- A cross beam that carries two wheel drives under a mobile robot. One beam must serve at the front, fixed, and at the rear, where it rocks 4° each way.
- Datum: the beam's centre; x across the robot, y forward, z up, in mm.
- Drive plates bolt to its ends at x = ±149, with two M5 at y = ±8, z = 0.
- Rear pivot along y through the centre: two bushes pressed in, 18 outside, with 24 flanges on faces 29 apart.
- Neighbours before and behind it at y = ±19.75.
- Pads or buffers stand on it at z = 12.5, with M5 at x = ±108 and ±128.
- Motors below reach up to z = −13.5.
- Each wheel: 90 N upward at x = ±203, and 23 N sideways at z = −110.5.
- 100 a year.

Pads above and motors below leave 26 mm of height, so I take 25 mm, and 30 mm of width. Sawn 6061-T6 bar is then milled, bored and anodised.

The bending is greatest at the pivot: 90 × 203 + 23 × 110.5 = 20.8 N·m. The 18 mm bore leaves 3.5 mm above and below it, a section modulus of 1,890 mm³, so the stress is 11 N/mm².

With that much in hand I cut eight 19 mm windows through the beam. They leave at least 3 mm of metal all round and save 0.18 of 0.60 kg.

The bush flanges need true faces, so a land 30 mm long is milled 0.5 mm deep on each side, to 29 mm. All M5 threads are 11 mm deep. The front beam simply leaves the pivot bore empty, which saves a second drawing.

The model, in build123d:

```python
"""Axle beam. One beam serves both axles: the rear one takes bushes and buffers, the front one pads"""

from build123d import *

CORE = {3: 2.5, 4: 3.3, 5: 4.2}
PITCH = {2: 0.4, 3: 0.5, 4: 0.7, 5: 0.8, 8: 1.25}
SIDES = (-1, 1)
SEAT_LEAD_IN = 0.3
HALF = 149  # half the beam's length, to the drive plates
BEAM_W = 30
BEAM_H = 25
BEAM_WINDOW_D, BEAM_WINDOWS_X, BEAM_SEATS_X = 19, (26, 48, 70, 92), (108, 128)
BEAM_END_PITCH, BEAM_TAP = 16, 11
PIVOT_BUSH_D = 18
LAND_W = 29
LAND_L = 30
X = Vector(1, 0, 0)
TOP = (Align.CENTER, Align.CENTER, Align.MAX)


def frame(origin, z_dir, x_dir=None):
    return Location(Plane(origin=origin, x_dir=x_dir, z_dir=z_dir))


def pair(x_pitch, y_pitch, at=(0, 0)):
    return [(at[0] + s * x_pitch / 2, at[1] + s * y_pitch / 2) for s in SIDES]


def both_sides(holes):
    return [(s * x, y) for s in SIDES for x, y in holes]


def tapped_hole(thread, depth):
    """A blind tapped hole down from z = 0, drilled three pitches deeper than its thread."""
    with BuildPart() as hole:
        Cylinder(thread / 2, depth, align=TOP)
        Cylinder(CORE[thread] / 2, depth + 3 * PITCH[thread], align=TOP)
    return hole.part


with BuildPart() as beam:
    Box(2 * HALF, BEAM_W, BEAM_H)
    with Locations(*pair(0, LAND_W + BEAM_W)):
        Box(LAND_L, BEAM_W, BEAM_H, mode=Mode.SUBTRACT)
    with Locations(Plane.XZ):
        Hole(PIVOT_BUSH_D / 2)
    chamfer(beam.edges().filter_by(GeomType.CIRCLE), SEAT_LEAD_IN)
    with Locations(Plane.XZ), Locations(*both_sides([(x, 0) for x in BEAM_WINDOWS_X])):
        Hole(BEAM_WINDOW_D / 2)
    with Locations(*[(x, y, BEAM_H / 2) for x, y in both_sides([(x, 0) for x in BEAM_SEATS_X])]):
        add(tapped_hole(5, BEAM_TAP), mode=Mode.SUBTRACT)
    with Locations(*[frame((s * HALF, y, 0), X * s) for s in SIDES for _, y in pair(0, BEAM_END_PITCH)]):
        add(tapped_hole(5, BEAM_TAP), mode=Mode.SUBTRACT)

result = beam.part
```
